Links an air piston to the cross block of a gripper. Lengths are from the shoulder that bears on the magnet holder.

- Rear: passes a 6 mm thick holder with a 4.1 mm hole, then screws into the piston, tapped M4 to a depth of 7.2 mm.
- Middle: runs in a 6 mm bronze bush and a rubber seal whose free lips are 5.7 mm across. The rod is pushed through both from the rear and must not cut the lips.
- Front: the end must seat at 48.1 mm on the floor of the block's socket, which is 5.5 x 4.8 mm and 2.5 mm deep. The block must not turn on it.
- An M3 x 12 cap screw through the block reaches 6.5 mm into the rod.
- Force: 121 N pushing, 104 N pulling.
- Damp air, greased for life.
- 3,000 needed yearly.

Damp air and a rubbing seal call for stainless 304, turned from ground bar and finished by centreless grinding to 5.96 mm. That gives 0.04 mm of play in the bush.

The front nose is 5.4 mm across, so it passes inside the 5.7 mm lips. A 15 degree cone behind it then spreads them gently. Two flats, 4.7 mm apart, fit the socket and stop the block turning. The nose is 3 mm long against a 2.5 mm socket, so the rod's end, not the cone, sets the block's height. It is tapped M3, 7.5 mm deep, for 6.5 mm of screw.

The rear stud is 12 mm long: 6 mm through the holder and 6 mm into the piston. Only its last 7 mm are threaded, behind a 3 mm relief. Pulling 104 N puts about 15 MPa on that relief.

The model, in OpenSCAD:

```openscad
// Piston rod.

$fn = 96;

PITCH = [[3, 0.5], [4, 0.7], [5, 0.8], [6, 1.0]];
DRILL_POINT = 140;
MOUTH = 0.3;  // chamfer at tapped and reamed mouths
EDGE = 0.3;  // broken edge
LEAD_IN = 0.5;  // chamfer on spigots and seats
RUN = 0.04;  // running play, off the shaft
BODY_L = 67;
TIE_M = 3;
TIE_DEPTH = 7.5;
CIRCLIP_T = 1;
CIRCLIP_Z = 1.5;
CAP_L = 13.5;
PISTON_L = 10;
MAGNET_L = 4;
HUB_L = MAGNET_L + 0.2;  // the piston tightens on the hub, not on the magnet
HOLDER_FLANGE = 1.8;
BUMPER_T = 2;
ROD_D = 6;
// passes inside the seal's lips; then a cone spreads them
NOSE_D = 5.4;
NOSE_AF = 4.7;
NOSE_L = 3;
NOSE_LEAD_ANGLE = 15;
STUD_M = 4;
STUD_L = 12;
STUD_THREAD = 7;
STUD_RELIEF = [3, 1.5];  // diameter, length
PIVOT_SPAN = 13;
PIVOT_AT = 57;
OPEN = 17;
TAIL_X = 17.4;
TAIL_Z = -23.9;
LINK_PITCH = 14;
// pin holes: apart, and above the underside
BLOCK_SPAN = 21.5;
BLOCK_PIN_AT = 3.5;
SOCKET_DEPTH = 2.5;
PIVOT_X = PIVOT_SPAN / 2;
PIVOT_Z = BODY_L + PIVOT_AT;
EYE_X = PIVOT_X + TAIL_X * cos(OPEN) + TAIL_Z * sin(OPEN);
EYE_Z = PIVOT_Z - TAIL_X * sin(OPEN) + TAIL_Z * cos(OPEN);
BLOCK_X = BLOCK_SPAN / 2;
BLOCK_Z = EYE_Z - sqrt(pow(LINK_PITCH, 2) - pow(EYE_X - BLOCK_X, 2));
PISTON_Z = CIRCLIP_Z + CIRCLIP_T + CAP_L + BUMPER_T;
SHOULDER_Z = PISTON_Z + PISTON_L + HUB_L + HOLDER_FLANGE;
SOCKET_Z = BLOCK_Z - BLOCK_PIN_AT + SOCKET_DEPTH;
ROD_L = SOCKET_Z - SHOULDER_Z;
NOSE_LEAD = (ROD_D - RUN - NOSE_D) / 2 / tan(NOSE_LEAD_ANGLE);
eps = 0.01;

function tap_drill(m) = round((m - lookup(m, PITCH)) * 10) / 10;

// A blind hole is drilled three pitches deeper than its thread.
function drill_depth(m, depth) = depth + 3 * lookup(m, PITCH);

function drill_tip(d) = d / 2 / tan(DRILL_POINT / 2);

// The room of a tapped blind hole, from z = 0 down.
module blind_thread(m, depth) {
    core = tap_drill(m);
    floor_z = -drill_depth(m, depth);
    rotate_extrude()
        polygon([
            [0, eps], [0, floor_z - drill_tip(core)], [core / 2, floor_z],
            [core / 2, -depth], [m / 2, -depth], [m / 2, -MOUTH],
            [m / 2 + MOUTH, 0], [m / 2 + MOUTH, eps]
        ]);
}

module rod_body() {
    journal = (ROD_D - RUN) / 2;
    nose = NOSE_D / 2;
    neck = ROD_L - NOSE_L;
    stud = STUD_M / 2;
    relief = STUD_RELIEF[0] / 2;
    relief_z = STUD_THREAD - STUD_L;
    rotate_extrude()
        polygon([
            // Stud for the piston, with its thread relief
            [0, -STUD_L], [stud - LEAD_IN, -STUD_L], [stud, LEAD_IN - STUD_L],
            [stud, relief_z], [relief, relief_z],
            [relief, relief_z + STUD_RELIEF[1]], [stud, relief_z + STUD_RELIEF[1]],
            [stud, 0],
            // Journal, lead-in cone and nose
            [journal, 0], [journal, neck - NOSE_LEAD], [nose, neck],
            [nose, ROD_L - EDGE], [nose - EDGE, ROD_L], [0, ROD_L]
        ]);
}

difference() {
    rod_body();
    // Tapped end and two flats
    translate([0, 0, ROD_L]) {
        blind_thread(TIE_M, TIE_DEPTH);
        for (side = [0, 1])
            mirror([0, side, 0])
                translate([-ROD_D / 2, NOSE_AF / 2, -NOSE_L])
                    cube([ROD_D, ROD_D, NOSE_L + eps]);
    }
}
```
